A handling arm stands on a steel pedestal, and this is the piece that meets the concrete.

- Datum: the pedestal's vertical axis.
- Above: a column of 400 x 400 mm tube with 20 mm corner radii, and a rib in the middle of each side, reaching 170 mm out.
- Below: a concrete slab, with four M20 anchors on a 700 mm square.
- Load: up to 24 kN·m of overturning at the slab, in any direction. The arm's shoulder drive gives 12 kN·m at its peak, and the thrust that comes with it, up to about 9 kN, acts 1.34 m above the slab.
- One M6 earth connection at (-350, -200).
- Feet and cables pass close by.
- 6 a year.

The arm can pull toward a corner, and then a single anchor holds it down. Across the 990 mm diagonal, 24 kN·m means 24.2 kN. That anchor stands 220 mm outside the column's corner, where the ribs help least. The plate bends there over a width of about 580 mm: 5.34 kN·m on 20 mm of S235 gives 138 MPa, and the steel yields at 225 MPa in this thickness.

So 20 mm is enough without ribs at the corners. The plate is 800 mm square, which leaves 50 mm from each anchor's centre to the edge.

It is laser-cut with four 22 mm anchor holes, the earth thread's hole and a 300 mm opening inside the column that takes out 11 kg. Corners have a 40 mm radius and the upper edges a 0.3 mm break, for the feet and cables that pass.

The model, in build123d:

```python
"""Floor plate."""

import math
from build123d import *

CLEAR = {4: 4.5, 5: 5.5, 6: 6.6, 8: 9, 10: 11, 12: 13.5, 16: 17.5, 20: 22}
CAP_HEAD = {4: 7, 5: 8.5, 6: 10, 8: 13, 10: 16, 12: 18, 16: 24, 20: 30}
EDGE_BREAK = 0.3
PEDESTAL_EARTH = (-350, -200)
FLOOR_PLATE = (800, 20)
FLOOR_HOLES = 700


def span(width, middle=0.0):
    return middle - width / 2, middle + width / 2


def corners(a, b):
    return [(u, v) for u in span(a) for v in span(b)]


def rims(faces):
    """The edges of these faces' outlines and windows, without those of their screw holes."""
    return [edge for face in faces for wire in face.wires() if wire.length > math.pi * CAP_HEAD[20] for edge in wire.edges()]


with BuildPart() as part:
    with BuildSketch():
        RectangleRounded(FLOOR_PLATE[0], FLOOR_PLATE[0], 40)
        Circle(150, mode=Mode.SUBTRACT)
        with Locations(*corners(FLOOR_HOLES, FLOOR_HOLES)):
            Circle(CLEAR[20] / 2, mode=Mode.SUBTRACT)
        with Locations(PEDESTAL_EARTH):
            Circle(3, mode=Mode.SUBTRACT)
    extrude(amount=FLOOR_PLATE[1])
    chamfer(rims(part.faces().group_by(Axis.Z)[-1]), EDGE_BREAK)

result = part.part
```
